- Job: soften the landing when a small quadcopter's body, 33 g with payload, falls 2 m on to concrete. That is 0.65 J, on either end of the body.
- It sits on a flat cover: a 40 mm circle with four flats 38 mm apart.
- Four screw heads stand on that cover, 2.8 mm wide and 0.85 high, on radius 18.3, at 45° to the flats. A technician must reach them without removing this part.
- When the craft stands on its feet, the lower cover is 3 mm above the floor.
- Indoors, 10 to 35 °C; 40 a year.

The floor leaves 3 mm, and all of it is used: the energy is fixed, so every bit of travel lowers the force. If the foam crushes by 2.1 mm, 0.65 J gives a mean of 310 N. Over the pad's 1,185 mm² that is 0.26 MPa, which a visco-elastic foam can take up without springing the body back into the air. The grade must be proved by drops.

It is laser-cut from adhesive-backed sheet to the cover's full outline, since lost area would mean more pressure. Only four notches, 3.2 mm wide, are taken out for the screw heads. They are open at the edge, so a screwdriver gets in and no thin ring of foam is left to tear. The heads lie 2.15 mm below the foam's surface.

CAD program (OpenSCAD, mm):

```openscad
// Case pad.

$fn = 96;

foam = 3;
case_d = 40;
case_flat = 19;
cover_screw_r = 18.3;
pad_notch = 3.2;

module case_outline() {
    intersection() {
        circle(d = case_d);
        square(2 * case_flat, center = true);
    }
}

module pad_outline() {
    difference() {
        case_outline();
        for (a = [45 : 90 : 315])
            rotate(a)
                hull()
                    for (x = [0, pad_notch])
                        translate([cover_screw_r + x, 0])
                            circle(d = pad_notch);
    }
}

linear_extrude(foam)
    pad_outline();
```
